- Job: close the underside of a tripod's hub, keep three leg pins in place and support the spread legs. Datum: centre of the face that meets the hub, z up.
- Hub: 30 mm across at z = 0, with a central recess 12.1 mm across and 2.35 high. It has holes for three 2.2 × 9.5 mm thread-forming screws, 9 mm from the axis, midway between the legs. Their heads are 4.2 mm across and 1.8 high, and must not stand out.
- Pins: 3 × 14 mm, lying on z = 0 with their middles 10 mm from the axis.
- Legs, 120° apart: tongues 9 mm wide, between spring washers that need 9.6 mm and straddle z = 0. Spread, each tail reaches in to 4.2 mm from the axis and needs a rest at z = 2.2. Folded, the tongue hangs 5.5 mm from the axis, and a heel reaching in to 4.2 mm must stop at z = -3.5.
- Worst load: 75 N down from one tail.
- 200,000 a year, for dry rooms.

One ABS moulding does all three jobs. The flat face at z = 0 traps the pins. A boss 11.8 mm across rises 2.2 mm to carry the tails: they bear on about 1 × 7 mm, so 75 N gives some 11 MPa.

Three slots, 9.7 mm wide, run right through from 5.2 mm off the axis to the rim. That leaves 0.3 mm behind a folded tongue. The plate is 3.5 mm thick, so the heel stops against its underside just inside the slot.

Chamfers at the seam keep the spring washers from catching where they cross it. The screw heads sink into counterbores 2 mm deep, which leave 1.5 mm of plastic under them. The boss is hollow, with a 2.5 mm floor, to avoid a thick lump in the middle. The mould parts at the face that meets the hub.

CAD program (CadQuery, mm):

```python
"""Hub cap. Here z = 0 is the underside; the face that meets the hub, the brief's datum, is at z = 3.5."""

from math import cos, radians, sin
import cadquery as cq

DRAFT = 1
WALL = 2
SCREW_D = 2.2
CLEAR_D = 2.5
HUB_FOOT_R = 15
CAP_T, CAP_R = 3.5, 11.5
CAP_SCREW_R, CAP_SINK = 9, 2
REST_R, REST_Z = 5.9, 2.2  # boss of the cap, on which the legs' tails rest
PIVOT_R = 10
WASHER_SEAT_R = 4.1
LEAD_IN = (0.4, 0.8)
TONGUE_R = 4.5
SLOT_W = 9.6


def polar(r, angle):
    return r * cos(radians(angle)), r * sin(radians(angle))


def slot_mouth():
    """The chamfers on a leg's slot, to both sides of the seam between hub and cap."""
    half = [(SLOT_W / 2 - 0.05, -LEAD_IN[1]), (SLOT_W / 2 + LEAD_IN[0], 0), (SLOT_W / 2 - 0.05, LEAD_IN[1])]
    return (
        cq.Workplane("YZ")
        .workplane(offset=PIVOT_R - WASHER_SEAT_R)
        .polyline(half + [(-y, z) for y, z in reversed(half)])
        .close()
        .extrude(PIVOT_R)
    )


CAP_SCREWS = [polar(CAP_SCREW_R, 60 + 120 * k) for k in range(3)]

mouth, top = slot_mouth().translate((0, 0, CAP_T)), CAP_T + REST_Z
rim = (HUB_FOOT_R - 0.4, CAP_T - 1.3)
outline = (
    cq.Sketch()
    .polygon([(0, 0), (CAP_R, 0), rim, (HUB_FOOT_R, CAP_T), (REST_R, CAP_T), (REST_R - 0.05, top),
              (2.6, top), (2.5, WALL + 0.5), (0, WALL + 0.5), (0, 0)])
    .vertices(cq.selectors.NearestToPointSelector((*rim, 0)))
    .fillet(2)
    .reset()
)
cap = cq.Workplane("XZ").placeSketch(outline).revolve(360, (0, 0, 0), (0, 1, 0))

slots = (
    cq.Workplane("XY")
    .polarArray(PIVOT_R - TONGUE_R + 5.7, 0, 360, 3)
    .rect(12, SLOT_W + 0.1)
    .extrude(top, taper=DRAFT)
)
cap = cap.cut(slots)
for k in range(3):
    cap = cap.cut(mouth.rotate((0, 0, 0), (0, 0, 1), 120 * k))

underside = cq.Workplane(cq.Plane(origin=(0, 0, 0), xDir=(1, 0, 0), normal=(0, 0, -1)))
cap = (
    cap.copyWorkplane(underside)
    .pushPoints(CAP_SCREWS)
    .cboreHole(CLEAR_D, 2 * (SCREW_D + 0.1), CAP_SINK)
)

result = cap
```
